A 300 mm gate valve draws its gate aside into a flat vacuum pocket. This part is the pocket's chamber-side half. Measure from the port's axis and the pocket's mid-plane.

It runs from the port plate, at 221 mm, to 676 mm, where the last 5 mm sit in the bonnet flange. Plate and flange are cut to suit its outline. Its long edges meet the pump-side parts in the mid-plane. Keep 404 mm of width and 20 mm of depth clear inside: the carriage is 401 mm wide, and the gate's seal passes within 1.4 mm of the broad wall.

A steel band, 65 x 15 mm and 400 mm long, stiffens the outside at 448 mm. A lifting pad straddles the upper edge at 595 mm and carries up to 1 kN.

Outside is 1 bar, inside 1e-9 mbar, also during bakes at 150 °C. Yearly need: 120.

The wall must hold off 1 bar without bowing into the seal's 1.4 mm of room. A bare 5 mm wall across 404 mm would see 0.1 x 404² / (2 x 5²) = 326 MPa and bow 3.3 mm, so it relies on the band.

Band and wall together make a section 65 x 20 mm. It carries half of the 450 mm length: 22.5 x 404² / 8 / 4,333 = 106 MPa. Between band and port plate the sheet spans 195 mm and sees 0.1 x 195² / (2 x 5²) = 76 MPa. At 3 mm that would be 211 MPa, above the 170 MPa or so at which 304L yields.

The shell is one laser-cut sheet with two bends of 6 mm inside radius. Its corners therefore have no seam, and its 25 mm legs end in straight edges for a butt weld in the mid-plane. 304L suits welding and the bake.

The model, in OpenSCAD:

```openscad
// Front shell. Half of the pocket: a channel whose legs meet those of the rear shell, the drive wall and the hood.

$fn = 96;

GAP = 40;
BODY_W = 414;
WALL = 5;
BEND_R = 6;
SEAM_X = -221;
SHELL_DEPTH = GAP / 2 + WALL;
BONNET_X = -671;
SOCKET = 5;
eps = 0.01;

module rounded_rectangle(width, height, r) {
    offset(r = r)
        square([width - 2 * r, height - 2 * r], center = true);
}

// A length of the pocket between two X, from the valve's middle plane up to those depths.
module channel(start, end, outside, inside) {
    translate([start, 0, 0])
        rotate([90, 0, 90])
            linear_extrude(height = end - start)
                difference() {
                    rounded_rectangle(BODY_W, 2 * outside, BEND_R + WALL);
                    rounded_rectangle(BODY_W - 2 * WALL, 2 * inside, BEND_R);
                    translate([-BODY_W / 2 - eps, -outside - eps])
                        square([BODY_W + 2 * eps, outside + eps]);
                }
}

channel(BONNET_X - SOCKET, SEAM_X, SHELL_DEPTH, GAP / 2);
```
